A rotary valve stands above a sheet deck and needs something to stand on. Datum: the valve's middle, its axis 60 mm above the deck and running across the machine.

Underneath, the valve has a flat 37 below the axis, 17 wide and 68 long, with two M6 threads, 8 deep, 18 either side of the middle. From 34 outwards, at both ends, round covers of 76 mm diameter hang lower than the flat. The deck offers two M6 threads, 60 inboard and 13 either side of the valve's middle. The inboard cover and its screws end at 44; the machine's centre line is at 80.

At washing the valve lifts off with this part still on it, released from above. It carries about 280 N of hopper and paste. A crank rod also presses or lifts with 145 N, 97 outboard. Wet, but no product. 600 a year.

This is a stepped block of anodised 6061, milled from flat bar 44 mm wide. Its upper part is 23 mm high, which fills the gap from deck to flat, and 66 long, so that it ends short of the covers. They reach down to 22 mm above the deck; the lower step is 15 high and passes under them.

Two M6 screws from below hold the valve for good. Their counterbores are 9.5 deep, so the heads stay clear of the deck, and an M6 x 20 has 6.5 mm in the valve.

The step runs 72 inboard as a tail. Its two 6.6 mm holes, at 60, are beyond the cover, so a key reaches the screws from straight above. Outboard the step runs to 42. The crank rod's lift is the hard case, as it tips the block about the tail's end: 145 N x 169 mm / 12 mm is 2 kN, or 1 kN for each M6 tail screw, which it holds.

The model, in CadQuery:

```python
"""Saddle. It stays on its valve. Two screws from above hold its tail, which runs inboard, toward +y. The origin is on the deck, 60 below the valve's middle."""

import cadquery as cq

CLEAR = {3: 3.4, 4: 4.5, 5: 5.5, 6: 6.6, 8: 9}
RISE = 60
VALVE_L = 68
VALVE_FLAT = 37
VALVE_BOLTS = (-18, 18)
SADDLE_W, SADDLE_Y, SADDLE_STEP, SADDLE_H = 44, (-42, 72), 15, RISE - VALVE_FLAT
SADDLE_HOLES, SADDLE_SINK = [(-13, 60), (13, 60)], (11, 9.5)


saddle = (
    cq.Workplane("XY", origin=(0, SADDLE_Y[0], 0))
    .box(SADDLE_W, SADDLE_Y[1] - SADDLE_Y[0], SADDLE_STEP, centered=(True, False, False))
    .union(
        cq.Workplane("XY").box(SADDLE_W, VALVE_L - 2, SADDLE_H, centered=(True, True, False))
    )
)
saddle = (
    saddle.faces("<Z")
    .workplane(origin=(0, 0, 0))
    .pushPoints([(0, y) for y in VALVE_BOLTS])
    .cboreHole(CLEAR[6], SADDLE_SINK[0], SADDLE_SINK[1])
)
saddle = (
    saddle.faces(">Z")
    .workplane(origin=(0, 0, 0))
    .pushPoints(SADDLE_HOLES)
    .hole(CLEAR[6])
)

result = saddle
```
